A servo motor's side must carry a triangular warning sign for people who work close to it, on each of 50,000 motors a year. The place is a flat of anodised aluminium, 85 mm long and 34 mm wide between its rounded edges, which reaches about 85 °C and may be wiped or sprayed with water; the sign's centre lies 46 mm behind the mounting face, and nothing there may stand out far enough to catch on a neighbouring part.

The sign's triangle is also the label's outline, so no blank border is left to lift. I make it 12 mm along each side. It is then about 10 mm high and leaves more than 10 mm of flat metal above and below, so no edge bends over the housing's rounding.

The material is self-adhesive PET film, 0.1 mm thick, which bears the surface's heat and water and hardly stands out. The corners are rounded to R0.5, because a sharp point is where a label starts to peel. A steel-rule die cuts the outline from the roll in one stroke.

Metal at 85 °C burns a hand at a touch, and a blank triangle would warn nobody of it. So the film is yellow, and the hot-surface sign, ISO 7010 W017, is printed in black over the whole triangle before the label is cut. I choose a UV-cured ink, which bears heat and wiping. The print adds next to nothing to the film's thickness, so the program draws the film alone.

The part in CadQuery (millimetres):

```python
"""Warning label."""

from math import cos, radians, sin, sqrt
import cadquery as cq

LABEL_T = 0.1
WARNING_SIDE = 12


def polar(radius, angle):
    return radius * cos(radians(angle)), radius * sin(radians(angle))


WARNING_CORNERS = [polar(WARNING_SIDE / sqrt(3), 90 + 120 * k) for k in range(3)]

# Yellow film, printed in black with the hot-surface sign ISO 7010 W017 before it is cut; the ink is not drawn
label = (
    cq.Workplane("XY")
    .polyline(WARNING_CORNERS)
    .close()
    .extrude(LABEL_T)
    .edges("|Z")
    .fillet(0.5)
)

result = label
```
